This part carries the upright drive of a microplate washer's needle head, two valves and a 126 x 84 mm circuit board. From the foot of the 9 x 68 mm guide rail, 57 to 125 mm above the bench, the lift motor (22 mm boss, M3 threads on a 26 mm square) stands 38 mm left and 38 mm back, over a nut that rises to 120 mm; the chassis, 10 mm high, has M3 threads 20 mm right and 84, 142 and 200 mm back, and the rear panel is 232.8 mm back, with screws 12 mm left, 50 and 86 mm high. The guide block stops 58.4 mm up, a light barrier sits 38 mm back and 95 mm up, and a plate drive passes below, 46 mm high and 65 mm back; the lift stalls at 47 N, hoses may leak, the mains power supply stands 54.5 mm to the right, and 1,000 are made a year.

Rail, motor, chassis and rear panel lie in three directions, so one folded sheet can join them: 3.04 mm mild steel, laser cut, bent and powder coated. An upright web carries the rail. A foot turns right onto the chassis, a shelf turns left under the motor, and a tab meets the rear panel.

The shelf's underside, 120 mm up, is also the nut's upper stop. There the nut's push and the motor's cancel out; when the lift stalls lower down, the shelf bends at the web by 47 x 38 / (42 x 3.04² / 6) = 28 MPa. Its holes, 23 mm for the boss and 3.9 mm for the screws, let the motor shift almost 0.5 mm into line with the nut; a fixed error would make the screw bind.

Two 3 mm pins, 58 mm apart, set the rail upright, and an M4 screw below it stops the guide block. The web's front part starts 49.5 mm up, clear of the plate drive. Valves go on its left and the board on its right, so that it screens the board from a leaking valve.

The part in CadQuery (millimetres):

```python
"""Lift frame. Carries the lift, two valves and the drive board, stays the rear housing and screens the supply from splashes.
The origin is on the bench, 2 mm left of the guide rail's foot and 188 mm in front of its middle; X points right, Y back, Z up."""

import cadquery as cq

PLATE_T = 3.04
PANEL_T = 1.21
M3_CLEAR = 3.4
M3_LOOSE = 3.9
M4_CLEAR = 4.5
CLINCH_HOLE = 4.2
FOOT_H = 7
FLOOR = FOOT_H + PLATE_T
REAR_Y = 422
PIN_D = 3
SENSOR_Y = 249
NUT_T = 12
MOTOR_HOLES = 26
SENSOR_HOLES = (-9.5, 9.5)
RACK_X = -19
RACK_W = 22
LIFT = (-4.6, 21)
WEB_X, LIFT_RAIL_Y, LIFT_Y, LIFT_X = RACK_X + RACK_W / 2 + 10, 188, 226, RACK_X - RACK_W / 2 - NUT_T / 2
LIFT_BLOCK_Z, LIFT_BLOCK_L, LIFT_RAIL_Z, LIFT_NUT_Z, FLAG_Z = 83, 40, 91, 89, 75
LIFT_RAIL_L = 68
LIFT_RAIL_HOLES = (-20, 0, 20)
LIFT_RAIL_W = 9
RAIL_PINS = [(LIFT_RAIL_Y - (LIFT_RAIL_W + PIN_D) / 2, LIFT_RAIL_Z + z) for z in (-29, 29)]  # they set the rail upright
FRAME_TOP = LIFT_NUT_Z + 10 + LIFT[1]
STOP_AT = (LIFT_RAIL_Y + 8.5, LIFT_BLOCK_Z - LIFT_BLOCK_L / 2 + LIFT[0] - 3.5)
FRAME_SCREWS = [(WEB_X + 20, y) for y in (272, 330, 388)]
FRAME_STAYS = [(WEB_X - 12, z) for z in (50, 86)]
FRAME_TIE = (360, 104)
DRIVE_L = 126
DRIVE_HOLES = [(x, y) for x in (-55, 55) for y in (-37, 37)]

# places on the web, as (y, z)
SENSOR = (LIFT_Y, FLAG_Z + LIFT[1] - 1)
DRAIN_VALVE, DOSE_VALVE = (273, 60), (318, 84)
VALVE_HOLES = [(0, -36), (15, 6)]
VALVE_SCREWS = [(y + v, z + w) for y, z in (DRAIN_VALVE, DOSE_VALVE) for v, w in VALVE_HOLES]
SENSOR_SCREWS = [(SENSOR[0] + y, SENSOR[1]) for y in SENSOR_HOLES]
DRIVE = (REAR_Y - 2 - DRIVE_L / 2, 68)


def holes(d, centres, plane="XY"):
    return cq.Workplane(plane).workplane(offset=-500).pushPoints(centres).circle(d / 2).extrude(1000)


def flange(heel, out, up, width, height, t):
    """A square bend of inside radius t and its leg; heel is the middle of the sharp outside corner."""
    plane = cq.Plane(origin=heel, xDir=out, normal=cq.Vector(out).cross(cq.Vector(up)))
    return (
        cq.Workplane(plane)
        .workplane(offset=-width / 2)
        .moveTo(-2 * t - 1, 0)
        .lineTo(-2 * t, 0)
        .tangentArcPoint((0, 2 * t), relative=False)
        .lineTo(0, height)
        .lineTo(-t, height)
        .lineTo(-t, 2 * t)
        .tangentArcPoint((-2 * t, t), relative=False)
        .lineTo(-2 * t - 1, t)
        .close()
        .extrude(width)
    )


t, front, leg, back = PLATE_T, LIFT_RAIL_Y - 11, SENSOR_Y + 10, REAR_Y - 4
low, high, ear, rail_top = FLOOR + 2 * t, FRAME_TOP - t, LIFT_RAIL_Y + 9, LIFT_RAIL_Z + LIFT_RAIL_L / 2
panel, middle = REAR_Y - PANEL_T, (FRAME_STAYS[0][1] + FRAME_STAYS[1][1]) / 2

web = (
    cq.Workplane("YZ", origin=(WEB_X, 0, 0))
    .polyline([(front, 49.5), (leg, 49.5), (leg, low), (back, low), (back, high),
               (ear, high), (ear, rail_top), (front, rail_top)])
    .close()
    .extrude(t)
)
web = web.edges("|X").filter(lambda e: abs(e.Center().y - leg) > 1).fillet(2)
web = web.edges(cq.selectors.NearestToPointSelector((WEB_X + t / 2, leg, 49.5))).fillet(4)

notch_y = panel - 2 * t - 1
notch = cq.Workplane("XY", origin=(WEB_X, notch_y, middle - 29)).box(t, back - notch_y, 58, centered=False)

frame = (
    web
    .union(flange((WEB_X, FRAME_SCREWS[1][1], FLOOR), (0, 0, -1), (1, 0, 0), 140, 28, t))
    .cut(notch)
    .union(flange((WEB_X + t, panel, middle), (0, 1, 0), (-1, 0, 0), 52, 22, t))
    .cut(holes(3, FRAME_STAYS, "XZ"))
    .cut(holes(PIN_D, RAIL_PINS, "YZ"))
    .union(flange((WEB_X + t, LIFT_Y, FRAME_TOP + t), (0, 0, 1), (-1, 0, 0), 42, 61, t))
    .cut(holes(23, [(LIFT_X, LIFT_Y)]))  # the motor is set in line with its nut
    .cut(holes(M3_LOOSE, [(LIFT_X + x * MOTOR_HOLES / 2, LIFT_Y + y * MOTOR_HOLES / 2) for x in (-1, 1) for y in (-1, 1)]))
    .cut(holes(M3_CLEAR, FRAME_SCREWS))
    .cut(holes(3, [(LIFT_RAIL_Y, LIFT_RAIL_Z + z) for z in LIFT_RAIL_HOLES] + SENSOR_SCREWS + VALVE_SCREWS, "YZ"))
    .cut(holes(CLINCH_HOLE, [(DRIVE[0] + y, DRIVE[1] + z) for y, z in DRIVE_HOLES], "YZ"))
    .cut(holes(M4_CLEAR, [STOP_AT] + [(FRAME_TIE[0] + y, FRAME_TIE[1]) for y in (-4.5, 4.5)], "YZ"))
    .cut(holes(10, [SENSOR], "YZ"))
)

result = frame
```
